Needed: 800,000 rotor blades a year for a toy quadcopter, four on each aircraft, for the two rotors that turn counter-clockwise about z.

Datum: the hinge pin's axis at mid-height of its gap; x outward along the blade, y toward the leading edge, z opposite to the lift.

- Pin: 3.4 mm across, 6.5 mm from the rotor axis, in a gap 2.2 mm high. The blade must swing freely and straighten by itself in flight.
- Lift: at most 0.5 N a rotor from two blades; the rated speed is 8,100 rpm.
- Power: hover draws only 15 W for four rotors, so the largest disc that fits is wanted.
- Neighbouring rotor: the same size, its axis 117 mm away. The tips must stay at least 5 mm apart.
- Arm: the blade sweeps over its flat top, which lies at z 3.3, and must not touch it.
- Knocks against walls and furniture are normal; the blade should give way and not splinter.

Two equal discs 117 mm apart with 5 mm between them allow a radius of 56 mm. The blade ends 48.5 mm from its pin, at 55 mm.

PP bends under a knock where a stiffer plastic would crack, and it moulds thin. The section is a cambered aerofoil, about 1 mm thick, with a 0.3 mm trailing edge; it stays full far aft so that the melt reaches that edge. Pitch falls from 19° near the root to 13° at the tip, where the air comes faster. The chord is widest, 14.4 mm, at x 16, where the blade is 13.6 mm wide in plan. The trailing edge dips furthest at x 11, to z 2.0, and passes the arm with 1.3 mm to spare.

The eye is 2.0 mm high with a 3.6 mm bore, which leaves 0.1 mm all round. At 8,100 rpm a blade of about 0.4 g pulls with some 8 N, which straightens it. The eye's two sides have 5.2 mm², so they see 1.5 MPa. Lift bends the neck with 0.25 N × 27 mm = 6.8 Nmm, about 3 MPa.

CAD program (CadQuery, mm):

```python
"""Blade A."""

import math
import cadquery as cq

WALL = 1.0
HINGE_D = 3.4
EYE_T = 2
BLADE_EYE = 6.2
HINGE_PLAY = 0.1
BLADE = [(2, 2.1, -2.1, 0, 1.7, 0), (4.5, 3, -3.2, 7, 1.5, 0.1), (7.5, 5, -5.8, 15, 1.2, 0.4), (11, 6.4, -7, 19, 1, 0.6), (16, 6.7, -6.9, 19, 1, 0.6),
         (22, 6.2, -6.4, 17, 1, 0.6), (28, 5.6, -5.8, 16, 0.9, 0.6), (34, 5, -5.2, 15, 0.9, 0.6), (39.5, 4.4, -4.6, 14, 0.9, 0.6), (44, 3.9, -4.1, 13, 0.9, 0.6),
         (47, 3.4, -3.6, 13, 0.9, 0.6), (48.5, 2, -2.2, 13, 0.9, 0.6)]
BLADE_CAMBER = 0.06
AEROFOIL = [(0.02, 0.55), (0.1, 0.92), (0.32, 1), (0.7, 0.98), (0.9, 0.82)]  # share of the chord, share of the thickness; full far aft so that the melt fills it
TRAILING_EDGE = 0.3


def tan(degrees):
    return math.tan(math.radians(degrees))


def blade_point(share, x, lead, trail, pitch, thickness, rise):
    """A point of a blade section's mean line, a share of the chord behind the leading edge; the thrust is toward -z."""
    camber, y = BLADE_CAMBER * (lead - trail) * min(pitch / 10, 1), lead + (trail - lead) * share
    return cq.Vector(x, y, -y * tan(pitch) - rise - 4 * camber * share * (1 - share))


def blade_section(*row):
    """A cambered aerofoil with a round nose and a thin trailing edge; at the eye it is a full neck."""
    thickness = row[4]
    edge = max(TRAILING_EDGE, 2 * (thickness - WALL) - 0.2)
    stations = [*((share, thickness * part) for share, part in AEROFOIL), (1, edge)]
    top, bottom = ([blade_point(share, *row) + cq.Vector(0, 0, way * t / 2) for share, t in stations] for way in (-1, 1))
    run = [math.sqrt(share) for share, _ in stations]
    skin = cq.Edge.makeSpline([*top[::-1], blade_point(0, *row), *bottom], parameters=[*(1 - u for u in run[::-1]), 1, *(1 + u for u in run)])
    return cq.Wire.assembleEdges([skin, cq.Edge.makeLine(bottom[-1], top[-1])])


def make_blade_a():
    """A twisted, cambered blade on an eye that swings on the hub's pin."""
    blade = cq.Workplane(obj=cq.Solid.makeLoft([blade_section(*row) for row in BLADE]))
    eye = cq.Workplane("XY").cylinder(EYE_T, BLADE_EYE / 2)
    bore = cq.Workplane("XY").cylinder(EYE_T, HINGE_D / 2 + HINGE_PLAY)
    return blade.union(eye).cut(bore)


result = make_blade_a()
```
